Each phase of a 24 kV contactor needs an insulating column that holds its vacuum interrupter above an earthed steel hood. Columns stand 250 mm apart. Heights count from the hood, the rest from the column's axis.

- Foot: M10 inserts, 15 x 34 mm, at ±47.5 mm, 42.5 in front, and ±31 mm, 54 behind.
- Terminals: 70 mm copper blocks at heights 205 and 515, seats 100 mm in front. Each takes a 73 mm disc, 12 thick.
- Interrupter in its silicone sleeve: 106 mm across, heights 293 to 505. Its M12 screw is tightened from above.
- Below it, a rod 82 mm across moves 12 mm.
- Supplied for the bore: seven shed rings, 136 mm across, heights 37 to 163, and a niche for the flexible lead.
- Snap cap: 155 mm inside.

It must withstand 125 kV impulse. A fault pushes each terminal sideways with 700 N; the contact spring pulls upward with 2,440 N. 1,500 a year, indoors.

Insulation and support both want solid resin without voids, so the column is filled epoxy, cast by pressure gelation around its metal parts.

A 150 mm trunk leaves 22 mm of epoxy round the sleeved interrupter. The bore, 94 mm at its top, clears the rod by at least 6 mm. Rings and niche are cast in, so the core that forms the bore is plain and can leave downward. The resin shrinks onto the core and would grip a straight one over its whole 286 mm, so the bore widens downward by half a degree a side, to 99 mm at the foot. There 5.3 mm of resin stays between it and the rear inserts, as much as outside them.

The rings' designer is asked to have the bonded stack bored to the same taper, 0.1 mm clear of the core: 98.5 mm in the lowest ring, 96.7 mm in the top one. The niche's designer is asked to have its edges trimmed by 1 mm at the bottom, running out to nothing at the top. The shallower rings take up to 20 mm off the surface path down the bore. Over 410 mm is left, or 17 mm per kV, against the 16 mm usual in clean rooms.

The thinnest section lies round the rings, 150 over 136 mm. There the fault gives 700 x (168 + 478) = 452,000 N mm, and with the spring's pull about 5 MPa, which is low for epoxy.

Seven ribs, 15 mm deep, lengthen the surface path from the lower terminal down the front; four of them run all round.

Each terminal sits in a boss. Its copper stands 0.5 mm proud of the resin, so the disc seats on metal, and the rim stays 2 mm behind the disc's front. A dish at the top gives access to the M12 screw, and a collar holds the cap.

The model, in CadQuery:

```python
"""Pole body."""

import math

import cadquery as cq

THIN = 1.52
POLE_R, POLE_H = 75, 588
CAP_R = 80
CAP_WALL = 2.5
COLLAR_OUT, COLLAR_H, COLLAR_R = CAP_R - CAP_WALL - 0.1, 12, 2
RIB_R, RIB_Z, RIB_PITCH, RIB_ROOT, RIB_TIP, CRESCENTS, RIBS = 90, 13, 22, 11, 2.5, 3, 7
FLAT_W, FLAT_Y, FLAT_Z = 89, 80, (155, 560)
LOWER_Z, TERMINAL_SPACING = 205, 310
UPPER_Z = LOWER_Z + TERMINAL_SPACING
BOSS_R, BOSS_Y, BOSS_WELL_R, BOSS_BLEND = 47, 110, 42.5, 5
FACE_Y = 112
FACE_T = 12
SEAT_Y = FACE_Y - FACE_T
TERMINAL_D = 70
TERMINAL_HEAD = 24
NECK_D = 56
NECK_FLAT = 22
NECK_SEAT = 7
NECK_END = 26
NECK_R = 8
WELL_D = 32
NECK_FLATS = [(1, NECK_FLAT, NECK_END), (-1, NECK_SEAT, 50)]  # side, height, and where the ramp begins
NOSE_Y = 61
ROOM_R, ROOM_H, CHANNEL_W, CHANNEL_R, NICHE_WALL = 47, 286, 56, 3, 3
ROOM_DRAFT = 0.5  # degrees a side, for the mould's core to leave downward; ROOM_R is the bore at its top
CHANNEL_Z, CHANNEL_Y, LEDGE_Z, POCKET_Y = 178, 53, 217, 64
BORE_RINGS, BORE_RING_Z, BORE_RING_H, BORE_RING_R, BORE_RING_WALL, BORE_RING_ROOT, BORE_RING_TIP, BORE_RING_DRAFT = 7, 37, 18, 68, 2, 5, 3.5, 0.2
BORE_RING_ZS = [BORE_RING_Z + k * BORE_RING_H for k in range(BORE_RINGS)]
DISH_R, DISH_H = 58, 28
INSERT_D = 15
INSERT_L = 34
FRONT_INSERT, REAR_INSERT = (47.5, -42.5), (31, 54)  # the pole goes on one way only
INSERTS = [(s * x, y) for s in (-1, 1) for x, y in (FRONT_INSERT, REAR_INSERT)]
TUBE_D = 100
TUBE_L = 88
CUP_D, CUP_H, CUP_R, CUP_HOLE = 96, 14, 5, 35
BOTTLE_Z = 296
BOTTLE_H = 2 * (CUP_H + TUBE_L) + THIN
STEM_DISC = 44
GUIDE_FLANGE = 52
GUIDE_HEX = 44
CUSHION = 3


def outline(corners):
    """A sketch through corners (u, v) or (u, v, radius)."""
    points = [c[:2] for c in corners]
    shape = cq.Sketch().polygon([*points, points[0]])
    for u, v, radius in (c for c in corners if len(c) == 3):
        shape = shape.reset().vertices(cq.NearestToPointSelector((u, v, 0))).fillet(radius)
    return shape.reset()


def turned(corners, plane="XZ", origin=(0, 0, 0)):
    """An outline revolved about the vertical axis of its plane."""
    return cq.Workplane(plane, origin=origin).placeSketch(outline(corners)).revolve(360, (0, 0, 0), (0, 1, 0))


def shed(z, root, tip, thick=RIB_ROOT, nose=RIB_TIP):
    """Corners of a tapered rib with a round tip, going upward."""
    return [(root, z - thick / 2, 3), (tip, z - nose, nose), (tip, z + nose, nose), (root, z + thick / 2, 3)]


def upper_terminal_bar():
    r, neck = TERMINAL_D / 2, NECK_D / 2
    step = TERMINAL_HEAD - SEAT_Y
    bar = turned([(0, -SEAT_Y), (r, -SEAT_Y), (r, step, 3), (neck, step, 3), (neck, NECK_END, 6), (0, NECK_END)], "XY")
    for s, high, ramp in NECK_FLATS:
        flat = [(high - ramp - neck - 1, s * (neck + 1)), (-ramp, s * high, NECK_R), (NECK_END + 1, s * high), (NECK_END + 1, s * (neck + 1))]
        bar = bar.cut(cq.Workplane("YZ").placeSketch(outline(flat)).extrude(r, both=True))
    return bar


def lower_terminal_bar():
    r, middle = TERMINAL_D / 2, TERMINAL_HEAD - SEAT_Y
    # the waist keys it into the resin
    waist = [(r, middle - 7, 2), (r - 2, middle - 3, 2), (r - 2, middle + 3, 2), (r, middle + 7, 2)]
    return turned([(0, -SEAT_Y), (r, -SEAT_Y), *waist, (r, -NOSE_Y, 2.5), (0, -NOSE_Y)], "XY")


def insert_bar():
    r = INSERT_D / 2
    # knurled, with a groove for the resin
    return turned([(0, 0), (r, 0), (r, 13), (r - 1, 14), (r - 1, 18), (r, 19), (r, INSERT_L, 3.5), (0, INSERT_L)])


def bottle_side(skin):
    """Corners of the interrupter's outside from the lower cup up, grown by a skin."""
    cup, tube = CUP_D / 2, TUBE_D / 2
    if skin:
        return [(tube + skin, -skin, CUP_R + skin), (tube + skin, BOTTLE_H + skin, CUP_R + skin)]
    return [(cup, 0, CUP_R + THIN), (cup, CUP_H), (tube, CUP_H), (tube, BOTTLE_H - CUP_H), (cup, BOTTLE_H - CUP_H), (cup, BOTTLE_H, CUP_R + THIN)]


def hexagon(across, corner, z, height):
    """A hexagonal bar with rounded corners and two flats square to X."""
    r = across / 2 / math.cos(math.radians(30))
    corners = [(r * math.cos(math.radians(a)), r * math.sin(math.radians(a))) for a in range(30, 390, 60)]
    return cq.Workplane("XY", origin=(0, 0, z)).polyline(corners).close().extrude(height).edges("|Z").fillet(corner)


def bottle_envelope(skin):
    """The room that the interrupter takes in a mould, with its guide and fixed stem."""
    guide, stem = ROOM_H - BOTTLE_Z, UPPER_Z - NECK_SEAT - BOTTLE_Z
    flange = [] if skin else [(GUIDE_FLANGE / 2, -CUSHION), (GUIDE_FLANGE / 2, 0)]
    bottle = turned([(0, guide), (CUP_HOLE / 2, guide), (CUP_HOLE / 2, -CUSHION), *flange, *bottle_side(skin), (STEM_DISC / 2, BOTTLE_H + skin), (STEM_DISC / 2, stem), (0, stem)])
    return bottle.union(hexagon(GUIDE_HEX, 3, guide, -CUSHION - guide))


def lead_room(wall):
    """The room that the lead takes in front of the bore, grown by a wall: the channel by which it comes up, and its pocket above the ledge."""
    channel, pocket = (
        cq.Workplane("XY", origin=(0, -(reach + wall) / 2, z - wall))
        .rect(CHANNEL_W + 2 * wall, reach + wall)
        .extrude(ROOM_H - z + 2 * wall)
        .edges("|Z")
        .fillet(CHANNEL_R + wall)
        for z, reach in ((CHANNEL_Z, CHANNEL_Y), (LEDGE_Z, POCKET_Y))
    )
    # it runs back into the bore, but leaves the resin above that
    return channel.union(pocket).cut(cq.Workplane("XY", origin=(0, 0, ROOM_H)).circle(ROOM_R).extrude(2 * wall))


def make_shed_ring():
    """Bonded into a stack, bored to the core's taper and cast in, these rib the pole's bore. Their tips centre them on the mould's plain core.
    This is a ring as moulded: what is bored off its tip lies within the pole's bore."""
    tip, rim, wall = ROOM_R + 0.1, BORE_RING_R - BORE_RING_DRAFT, BORE_RING_R - BORE_RING_WALL
    return turned([(tip, 0, 1.5), (BORE_RING_R, 0), (rim, BORE_RING_H), (wall, BORE_RING_H), (wall - BORE_RING_DRAFT, BORE_RING_ROOT, 3), (tip, BORE_RING_TIP, 1.5)])


def bore_r(z):
    """The bore's radius at a height; it widens downward."""
    return ROOM_R + (ROOM_H - z) * math.tan(math.radians(ROOM_DRAFT))


def rod_room():
    """What the mould's core, the shed rings and the lead's niche keep free of resin."""
    wall, lip, last = BORE_RING_R - BORE_RING_WALL / 2, ROOM_R + 2, BORE_RING_ZS[-1]
    flutes = [(bore_r(BORE_RING_Z), BORE_RING_Z), (wall, BORE_RING_Z), (wall, last + 1), (lip, last + 1), (lip, last + BORE_RING_TIP), (bore_r(last + BORE_RING_TIP), last + BORE_RING_TIP)]
    niche = lead_room(NICHE_WALL)
    return turned([(0, 0), (bore_r(0), 0), *flutes, (ROOM_R, ROOM_H), (0, ROOM_H)]).union(niche)


rib_zs = [RIB_Z + k * RIB_PITCH for k in range(RIBS)]
offset, seat = RIB_R - POLE_R, UPPER_Z + NECK_FLAT
trunk = [(0, 0), (POLE_R, 0, 1.5), *(c for z in rib_zs[CRESCENTS:] for c in shed(z, POLE_R, RIB_R)),
         (POLE_R, POLE_H - COLLAR_H), (COLLAR_OUT, POLE_H - COLLAR_H, COLLAR_R), (COLLAR_OUT - 0.3, POLE_H, 2), (0, POLE_H)]
boss = [(0, -50), (BOSS_R + 1.5, -50), (BOSS_R, -BOSS_Y, 2), (BOSS_WELL_R, -BOSS_Y, 2), (BOSS_WELL_R - 1, 0.5 - SEAT_Y, 2), (0, 0.5 - SEAT_Y)]
blend = [(0, 1 - FLAT_Y), (BOSS_R + BOSS_BLEND + 2, 1 - FLAT_Y), (BOSS_R + BOSS_BLEND + 2, 0.1 - FLAT_Y), (BOSS_R + 0.5, 0.1 - FLAT_Y, BOSS_BLEND), (BOSS_R + 0.5, -SEAT_Y), (0, -SEAT_Y)]
dish = [(0, seat), (WELL_D / 2, seat), (WELL_D / 2 + 1, POLE_H - DISH_H, 4), (DISH_R - 2, POLE_H - DISH_H, 8), (DISH_R, POLE_H), (0, POLE_H)]
room, shed_ring, bottle, upper, lower, threaded = rod_room(), make_shed_ring(), bottle_envelope(CUSHION), upper_terminal_bar(), lower_terminal_bar(), insert_bar()

pole = turned(trunk, "YZ")
for z in rib_zs[:CRESCENTS]:  # these run out at the mould's parting
    crescent = [c[:2] if k in (0, 3) else c for k, c in enumerate(shed(z, POLE_R - offset - 2, POLE_R))]
    pole = pole.union(turned(crescent, "YZ", (0, -offset, 0)))

# the flat's sides draft outward by 2 degrees toward the pole
flat_h, flare = FLAT_Z[1] - FLAT_Z[0], 26 * math.tan(math.radians(2))
front = cq.Sketch().rect(FLAT_W, flat_h).vertices().fillet(4)
back = cq.Sketch().rect(FLAT_W + 2 * flare, flat_h + 2 * flare).vertices().fillet(4 + flare)
strip = (
    cq.Workplane("XZ", origin=(0, -FLAT_Y, sum(FLAT_Z) / 2))
    .placeSketch(front, back.moved(cq.Location(cq.Vector(0, 0, -26))))
    .loft(ruled=True)
    .faces("<Y")
    .edges()
    .fillet(2.5)
)
pole = pole.union(strip)

# the bosses blend into the flat
above_flat = strip.faces("<Y").wires().toPending().extrude(2 * BOSS_BLEND, combine=False)
for z in (LOWER_Z, UPPER_Z):
    pole = pole.union(turned(blend, "XY", (0, 0, z)).intersect(above_flat))
for z in (LOWER_Z, UPPER_Z):
    pole = pole.union(turned(boss, "XY", (0, 0, z)))

pole = pole.cut(turned(dish)).cut(room)
for z in BORE_RING_ZS:
    pole = pole.cut(shed_ring.translate((0, 0, z)))
pole = pole.cut(bottle.translate((0, 0, BOTTLE_Z)))
pole = pole.cut(upper.translate((0, 0, UPPER_Z)))
pole = pole.cut(lower.translate((0, 0, LOWER_Z)))
for x, y in INSERTS:
    pole = pole.cut(threaded.translate((x, y, 0)))

result = pole
```
